Between a belt and a pair of sliding plates in a bag palletizer, rows of 50 kg woven bags wait on a fixed table and are then pushed across it, up to three bags at once; 30 tables are needed a year. From the machine's centre, at one support level, a frame's top edge lies 782 to 794 mm back and two 76 mm wide tubes begin 1,292 mm back, centred 450 mm to each side and tapped M8 1,310 and 1,345 mm back; the sliding plates end 735 mm back with their tops 5.2 mm below that level, a belt's edge strip begins at 1,369 mm with its top 7.9 mm above that level, and bearing housings stand beyond 708 mm to each side from 1,303 mm back, their tops 30 mm below it. A lift chain runs up and down on each side, 767 mm out and 1,050 mm back, and on one side a bag stop rises past the table 690 mm out, 1,300 to 1,360 mm back. The belt's surface is 8.7 mm above the support level, and bag guides are screwed on with M6, 732 mm out, 860 and 1,130 mm back.

Bags must slide off the belt and on to the plates without catching, so the table's top has to lie between the two. A 6.35 mm plate on the supports puts it 2.4 mm below the belt, 1.6 mm below the edge strip and 11.6 mm above the sliding plates.

It is 304 stainless, because woven bags in abrasive dust would wear paint away. The plate is laser-cut, drilled, tapped and countersunk. Four flush M8 screws hold it to the tubes, and M6 threads take the guides.

The front edge overlaps the sliding plates by 15 mm, so no gap opens there. The table is 1,510 mm wide under the guides, 12 mm clear of each lift chain, and narrows to 1,370 mm at the back, passing the bag stop by 5 mm and, seen from above, the housings by 23 mm.

Three bags over the 498 mm span give 1,472 x 0.498 / 8 = 92 Nm, or 9 MPa. The rear edge between the tubes is softer. Half the load, 736 N, goes to the back over the bags' 1,380 mm; the 824 mm between the tubes take 439 N of it, which gives 439 x 0.824 / 8 = 45 Nm. If the rear 200 mm carry that alone, it is 34 MPa, well under the steel's yield of about 205 MPa, with a sag of some 4 mm; the sag needs testing.

The model, in build123d:

```python
"""Buffer table."""

from build123d import *

T6 = 6.35
CLEAR = {4: 4.5, 5: 5.5, 6: 6.6, 8: 9, 10: 11, 12: 13.5, 16: 17.5, 20: 22}
BOTH = (-1, 1)
PLATE_Y = 735
GROUPING = (1600, 1120, 630)
BELT_Y = 1960
BELT_CROSS_X = 350
DIVIDER_X = 700
DIVIDER_BOLTS = [(32, 860), (32, 1130)]
EDGE_STRIP_W, EDGE_STRIP_Y, BUFFER_SCREW_YS = 30, BELT_Y - GROUPING[1] / 2 - 1, (1310, 1345)


def level(z=0):
    return Plane.XY.offset(z)


def anticlockwise(points):
    points = [Vector(p) for p in points]
    return points if sum(a.cross(b).Z for a, b in zip(points, points[1:] + points[:1])) > 0 else points[::-1]


def outline(plane, *corners):
    """A polygon; a third number rounds its corner."""
    with BuildSketch(plane) as sketch:
        Polygon(*anticlockwise([c[:2] for c in corners]), align=None)
        for u, v, radius in (c for c in corners if len(c) == 3):
            fillet(sketch.vertices().sort_by_distance((u, v, 0))[0], radius)
    return sketch.sketch


def symmetric(*half):
    """The corners of a whole outline from those of its right half."""
    return [*half, *[(-c[0], *c[1:]) for c in half[::-1]]]


def discs(plane, d, points=((0, 0),), bore=0):
    with BuildSketch(plane) as sketch:
        with Locations(*points):
            Circle(d / 2)
            if bore:
                Circle(bore / 2, mode=Mode.SUBTRACT)
    return sketch.sketch


def cut(sketch, depth=None):
    """Takes a sketch out of the piece in work: right through, or so deep along its plane's normal."""
    extrude(sketch, depth or 6000, both=depth is None, mode=Mode.SUBTRACT)


def holes(plane, d, points=((0, 0),), depth=None):
    cut(discs(plane, d, points), depth)


with BuildPart() as table:
    extrude(outline(level(), *symmetric((755, PLATE_Y - 15, 6), (755, 1280, 6), (685, 1280, 6), (685, EDGE_STRIP_Y - EDGE_STRIP_W - 1, 6))), T6)
    holes(level(), 6, [(s * (DIVIDER_X + x), y) for s in BOTH for x, y in DIVIDER_BOLTS])
    with Locations(*[(s * (GROUPING[0] / 2 - BELT_CROSS_X), y, T6) for s in BOTH for y in BUFFER_SCREW_YS]):
        CounterSinkHole(CLEAR[8] / 2, 9, counter_sink_angle=90)

result = table.part
```
